- Two drone batteries stand on this part, in a basket open at the top.
- Datum: middle of the floor, x along the basket, y across, in mm.
- Two side walls, 430 long, with inner faces at y = ±50. One is 4 thick, the other 2. Each has four slots, 24.5 long and at least 2.4 high, at x = ±52 and ±155.
- Three cross frames stand on the floor's top face, at x = 0 and ±209.
- Each battery: 200 along x, 96 across, 9.5 kg, with a stiff flat base.
- Load: 190 N at rest, 950 N in a hard landing.
- Rain must run out, and mass counts.
- Quantity: 120 a year.

The batteries nearly fill the width. Their stiff bases reach within 2 mm of the walls, so the load enters close to the edges and hardly bends the sheet. Plain 5052, 2 mm thick, is enough.

Eight tabs, 24 mm wide, carry the floor in the wall slots. In a hard landing each takes about 119 N over 48 mm², or 2.5 MPa. They reach 2 mm past the walls' inner faces: flush with the outside of the thin wall, and halfway into the thick one. No screws are needed, because the walls trap the floor when they close on it.

A border about 12 mm wide runs along both long edges, under the batteries' rims. Inside it, triangular windows leave diagonal crosses of 7 mm bars. They save mass and let water out.

The part is flat and cut by laser in one pass. The program draws its edges sharp, and the laser leaves them so: they must be broken by 0.3 mm after cutting, to spare the battery cases. Then it is anodised against the wet.

CAD program (FreeCAD, mm):

```python
"""Basket floor."""

import math
import FreeCAD as App
import Part
from FreeCAD import Vector

HANGER_X = 100
BASKET_L = 430
BASKET_W = 100
BASKET_T = 2
BAR = 7
FRAME_X = [-BASKET_L / 2 + 6, 0, BASKET_L / 2 - 6]
TRAY_TABS = (-155, -52, 52, 155)
TAB_W = 24


def sin(degrees):
    return math.sin(math.radians(degrees))


def cos(degrees):
    return math.cos(math.radians(degrees))


def rounded(radius, *corners):
    """A floor-thick prism through the (u, v) corners, its upright edges rounded."""
    points = [Vector(u, v, 0) for u, v in corners]
    prism = Part.Face(Part.makePolygon(points + points[:1])).extrude(Vector(0, 0, BASKET_T))
    return prism.makeFillet(radius, [e for e in prism.Edges if e.BoundBox.ZLength > BASKET_T / 2])


def lattice(u0, v0, u1, v1):
    """The four three-cornered windows that leave a diagonal cross in a bay."""
    u, v, slope = (u0 + u1) / 2, (v0 + v1) / 2, math.degrees(math.atan2(v1 - v0, u1 - u0))
    du, dv, r = BAR / 2 / sin(slope), BAR / 2 / cos(slope), 3
    return [rounded(r, (u0 + du, edge), (u1 - du, edge), (u, v + s * dv)) for edge, s in ((v0, -1), (v1, 1))] + \
           [rounded(r, (edge, v0 + dv), (edge, v1 - dv), (u + s * du, v)) for edge, s in ((u0, -1), (u1, 1))]


def plate(x, length, width):
    """A floor-thick rectangle centred on (x, 0)."""
    return Part.makeBox(length, width, BASKET_T, Vector(x - length / 2, -width / 2, 0))


posts = [FRAME_X[0], -HANGER_X, 0, HANGER_X, FRAME_X[2]]
windows = [w for a, b in zip(posts, posts[1:]) for w in lattice(a + 7, 12 - BASKET_W / 2, b - 7, BASKET_W / 2 - 12)]
floor = plate(0, BASKET_L - 4, BASKET_W - 0.2)
floor = floor.multiFuse([plate(x, TAB_W, BASKET_W + 2 * BASKET_T) for x in TRAY_TABS]).removeSplitter()
floor = floor.cut(windows)

result = floor
Part.show(result)
```
